This shield closes a servo motor's rear, carries the rear bearing and position sensor, and shelters three plug pairs. Stations count rearward from its joint with the 116 square housing, which has a 105 H7 recess 6.5 deep, M5 threads on an 88 square and a 3 mm dowel at x/y 21/−54.5.

The 40 × 12 bearing lies at −15 to −3. It must float, carries 177 N, and a 71 N spring behind it reacts at 0. Round it the winding head, 66 to 92 across, ends at −2.5; seven leads pass rearward from there. The sensor's stator, 52.4 across with a 4 mm flange, seats at 4, reaches 27 and is turned to zero. A flat cover closes the end at 33 with M4 screws on a 100.5 square. On top, 58 from the axis, sits a 54 × 33 connector pad with a 15 mm passage at 12.5. Its M3 screws stand at x −22.5, stations 5 and 28, and at x 22.5, stations 10.5 and 28. Inside, M3 screws hold three sensor clamps on a 61 circle and three plug clips 42 from the axis, at 170, 250 and 335 degrees from x; an M4 screw takes the motor's earth lead. IP64; 3,000 a year.

A hub on one side, a deep room on the other and solid corners between them suit a casting, and 3,000 a year pays for a gravity die in A356.

The room is 101 across and round. All screws for housing, cover and pad stay outside it, so none needs a seal of its own. The M5 heads sit deep in the corners, under the cover. A foam ring gets a 108 mm recess, 1.35 deep.

The bearing hub has 5 mm of wall and a 40.02 bore, so the outer ring can slide under its spring. The web behind it is 4 thick and carries the sensor. The rim round the sensor ends at 7.7, 0.3 below its flange, so clamps can press on the flange and still let it turn when slackened.

Leads pass through a 26 × 10 window above the hub. Joint face, spigot and bearing seat are turned together, which holds the seat within 0.015 of the spigot.

The model, in CadQuery:

```python
"""Rear shield.

z points rearward from the joint face and y up; seen from the rear, x points right.
HOUSING_AT, REAR_AT, PAD_AT and PASSAGE_AT count from the motor's front flange, 167 ahead of the joint face.
"""

from math import cos, radians, sin, tan
import cadquery as cq

BODY, BODY_CORNER = 116, 9
HOUSING_AT, HOUSING_L, REAR_L = 50, 117, 33
REAR_AT = HOUSING_AT + HOUSING_L
SCREW_SQUARE, SCREW_SEAT_D = 88, 9.5  # M5 screws of both shields; seat of an M5 washer
DOWEL = (21, -54.5)  # in line at both ends and off the middle: they clock the shields, and the housing fits one way only
DOWEL_HOLE, DOWEL_DEPTH = 3.4, 3.5  # in the shields
SPIGOT_D, SPIGOT_L, SPIGOT_BORE, SPIGOT_PLAY = 105, 6, 97, 0.02  # H7/h7: they centre the rotor in the stator
GROOVE_W = 2
GROOVE_DEPTH = 1.15
GROOVE_AT = 3
PRY_W, PRY_DEPTH, PRY_L = 10, 3, 2.4  # notches for a lever
SHIELD_PRY_AT = 25
STOCK, LEAD_IN = 1.2, 0.5  # machining stock on castings; chamfer on seats
CLEAR = {3: 3.4, 4: 4.5, 5: 5.5}
PITCH = {3: 0.5, 4: 0.7, 5: 0.8, 6: 1.0}
WEB_T = 4
CORE_DRAFT = 3
CAST_R = 1.5
REAR_BEARING = (17, 40, 12, 24.4, 24.9)
REAR_PLAY = 0.02
RESOLVER_D = 52.4
RESOLVER_FLANGE = 4
CLAMP_CIRCLE = 61
CLAMP_HEEL = 0.3
CLAMP_ANGLES = (30, 150, 270)
REAR_DRAFT = 0.6  # on the outside
REAR_ROOM_D, REAR_HUB_D, REAR_HUB_L, WEB_HOLE, SEAT_D = 101, 50, 16, 32, 70
FLOOR, SCREW_SEAT, RIM_AT = 6, 5.5, WEB_T + RESOLVER_FLANGE - CLAMP_HEEL
WINDOW = (26, 10, 4)
WINDOW_AT = 42.2
EARTH = (31, 4)
COVER_SQUARE = 100.5
COVER_THREAD = 11
GASKET_SEAT = 108
GASKET_SET = 1.35
REAR_END = BODY - 2 * REAR_L * tan(radians(REAR_DRAFT))
CLIP_ANGLES = (335, 250, 170)  # power, control, resolver
CLIP_SCREW_R = 42
PAD_SCREWS = [(22.5, 6), (-22.5, 11.5), (-22.5, -11.5), (22.5, -11.5)]  # x, and the way forward from PAD_AT; the front one at x 22.5 is set back, so that the pad fits one way only
PAD_AT = REAR_AT + REAR_L / 2
PASSAGE_D, PASSAGE_AT, PASSAGE_DEPTH, PAD_THREAD = 15, 179.5, 10.5, 7.5
FOOT_RING = 17


def polar(r, angle):
    return r * cos(radians(angle)), r * sin(radians(angle))


def lean(length, angle):
    return length * tan(radians(angle))


def octagon(across, corner, top):
    """A square with cut corners; top moves its upper edge."""
    a, b = across / 2, across / 2 - corner
    return [(a, -b), (a, b), (a + b - top, top), (top - a - b, top), (-a, b), (-a, -b), (-b, -a), (b, -a)]


def turned(*points):
    """A solid turned about z from half its lengthwise section through (r, z); a third number rounds that corner."""
    half = cq.Sketch().polygon([p[:2] for p in (*points, points[0])])
    for r, z, radius in (p for p in points if len(p) == 3):
        half = half.vertices(cq.selectors.NearestToPointSelector((r, z, 0))).fillet(radius).reset()
    return cq.Workplane("XZ").placeSketch(half).revolve(360, (0, 0, 0), (0, 1, 0))


def tap_depth(size, thread):
    return thread + 3 * PITCH[size]


def blind_hole(d, depth, thread=0):
    """A drilled hole down from z = 0, with its point; with thread, tapped to size d that deep."""
    core = (d - PITCH[d]) / 2 if thread else d / 2
    mouth = [(d / 2, 0), (d / 2, -thread), (core, -thread)] if thread else [(core, 0)]
    return turned((0, 0), *mouth, (core, -depth), (0, -depth - lean(core, 20)))


def tapped(size, thread):
    return blind_hole(size, tap_depth(size, thread), thread)


def level(z):
    return cq.Workplane("XY", origin=(0, 0, z))


def facing_up(y, z):
    return cq.Workplane(cq.Plane((0, y, z), (1, 0, 0), (0, 1, 0)))


def shield_notches(z0, z1):
    return (
        level(z0)
        .pushPoints([(-BODY / 2, SHIELD_PRY_AT), (BODY / 2, -SHIELD_PRY_AT)])
        .rect(2 * PRY_DEPTH, PRY_W)
        .extrude(z1 - z0)
        .edges("|Z")
        .fillet(0.8)
    )


def spigot_outline():
    """The shield's spigot with its O-ring groove and lead-in, from the joint face to its end."""
    r = (SPIGOT_D - SPIGOT_PLAY) / 2
    floor, near, far = SPIGOT_D / 2 - GROOVE_DEPTH, GROOVE_AT - GROOVE_W / 2, GROOVE_AT + GROOVE_W / 2
    return [(r, 0), (r, -near), (floor, -near), (floor, -far), (r, -far), (r, LEAD_IN - SPIGOT_L), (r - LEAD_IN, -SPIGOT_L)]


def rear_room():
    """The resolver's round room, its seat cast solid; all screws of shield, cover and pad stay outside it."""
    top, wall = WEB_T + RESOLVER_FLANGE + STOCK, REAR_ROOM_D / 2
    return turned((0, top), (SEAT_D / 2, top), (SEAT_D / 2 + 0.5, FLOOR, CAST_R), (wall - lean(REAR_L - FLOOR, 2), FLOOR, CAST_R),
                  (wall, REAR_L + STOCK), (0, REAR_L + STOCK))


def rear_outside():
    """The smooth body, with stock on both end faces and on top."""
    return (
        level(-STOCK)
        .polyline(octagon(BODY, BODY_CORNER, BODY / 2 + STOCK)).close()
        .workplane(offset=REAR_L + 2 * STOCK)
        .polyline(octagon(REAR_END, BODY_CORNER, REAR_END / 2 + STOCK)).close()
        .loft(ruled=True)
    )


def window(end):
    """The way of the leads through the floor, with its draft."""
    width, height, corner = WINDOW
    outline = cq.Sketch().rect(width, height).vertices().fillet(corner).reset()
    return cq.Workplane("XY", origin=(0, WINDOW_AT, -2)).placeSketch(outline).extrude(end + 2, taper=2)


def rear_hollow():
    """The hollow round the hub on the winding's side, with the window for the leads."""
    hub_end, end = -REAR_HUB_L - STOCK, -SPIGOT_L - STOCK
    return turned((REAR_HUB_D / 2, hub_end), (REAR_HUB_D / 2 + lean(REAR_HUB_L, CORE_DRAFT), 0, 3), (SPIGOT_BORE / 2, 0, CAST_R),
                  (SPIGOT_BORE / 2 + lean(SPIGOT_L, CORE_DRAFT), end), (SPIGOT_BORE / 2 + lean(SPIGOT_L, CORE_DRAFT), hub_end)).union(window(FLOOR))


def rear_casting():
    seat, hub_end, end, spigot = REAR_BEARING[1] / 2 - STOCK, -REAR_HUB_L - STOCK, -SPIGOT_L - STOCK, SPIGOT_D / 2 + STOCK
    inner = turned((0, 0), (0, -STOCK), (seat - lean(REAR_HUB_L, 2), -STOCK, CAST_R), (seat, hub_end), (SEAT_D / 2, hub_end), (SEAT_D / 2, end),
                   (spigot, end), (spigot + lean(SPIGOT_L, CORE_DRAFT), -STOCK), (spigot, 0))
    return rear_outside().union(inner).cut(rear_room()).cut(rear_hollow()).cut(shield_notches(-STOCK, PRY_L))


def rear_bore():
    """The floating bearing's seat, from the hub's end to the web."""
    seat = (REAR_BEARING[1] + REAR_PLAY) / 2
    return [(seat + LEAD_IN, -REAR_HUB_L), (seat, LEAD_IN - REAR_HUB_L), (seat, 0), (WEB_HOLE / 2, 0), (WEB_HOLE / 2, WEB_T)]


def resolver_seat():
    """From the web up to the rim; the resolver's flange stands proud of the rim by the clamps' heel."""
    seat = RESOLVER_D / 2 + 0.02
    return [(seat, WEB_T), (seat, RIM_AT - LEAD_IN), (seat + LEAD_IN, RIM_AT)]


rim, hub, top = SEAT_D / 2 + 1, REAR_HUB_D / 2 + 1, RIM_AT
shield = rear_casting()

# Joint face and spigot
shield = shield.cut(turned((BODY, 0), *spigot_outline(), (WINDOW_AT, -SPIGOT_L), (WINDOW_AT, -10), (BODY, -10)))

# Bearing seat, web hole and resolver seat
shield = shield.cut(turned((0, -20), (hub, -20), (hub, -REAR_HUB_L), *rear_bore(), *resolver_seat(), (rim, top), (rim, top + 2), (0, top + 2)))

# Faces for cover and pad, and the seats of their seals
shield = shield.intersect(cq.Workplane("XY", origin=(0, -BODY / 2, REAR_L - BODY)).box(2 * BODY, 2 * BODY, 2 * BODY))
shield = shield.cut(level(REAR_L).circle(GASKET_SEAT / 2).extrude(-GASKET_SET))
passage = facing_up(BODY / 2, PASSAGE_AT - REAR_AT)
shield = shield.cut(passage.circle(FOOT_RING / 2 + GROOVE_W).circle(FOOT_RING / 2).extrude(-GROOVE_DEPTH))

# Threads for the earth screw, the resolver's clamps and the plugs' clips
shield = (
    shield
    .copyWorkplane(level(top))
    .pushPoints([polar(*EARTH)])
    .hole(4, top + 1)
    .copyWorkplane(level(top))
    .pushPoints([polar(CLAMP_CIRCLE / 2, a) for a in CLAMP_ANGLES])
    .hole(3, top + 1)
    .copyWorkplane(level(FLOOR))
    .pushPoints([polar(CLIP_SCREW_R, a) for a in CLIP_ANGLES])
    .hole(3, FLOOR + 1)
)

# Screws of shield and cover, dowel, and the pad's screws
cover_hole = tapped(4, COVER_THREAD).val()
pad_hole = tapped(3, PAD_THREAD).val()
shield = (
    shield
    .copyWorkplane(level(REAR_L))
    .rarray(SCREW_SQUARE, SCREW_SQUARE, 2, 2)
    .cboreHole(CLEAR[5], SCREW_SEAT_D, REAR_L - SCREW_SEAT)
    .copyWorkplane(level(REAR_L))
    .rarray(COVER_SQUARE, COVER_SQUARE, 2, 2)
    .cutEach(lambda loc: cover_hole.moved(loc), True)
    .cut(blind_hole(DOWEL_HOLE, DOWEL_DEPTH).rotate((0, 0, 0), (1, 0, 0), 180).translate((*DOWEL, 0)))
    .copyWorkplane(facing_up(BODY / 2, PAD_AT - REAR_AT))
    .pushPoints(PAD_SCREWS)
    .cutEach(lambda loc: pad_hole.moved(loc), True)
)
shield = shield.cut(facing_up(BODY / 2, PASSAGE_AT - REAR_AT).circle(PASSAGE_D / 2).extrude(-PASSAGE_DEPTH))

result = shield
```
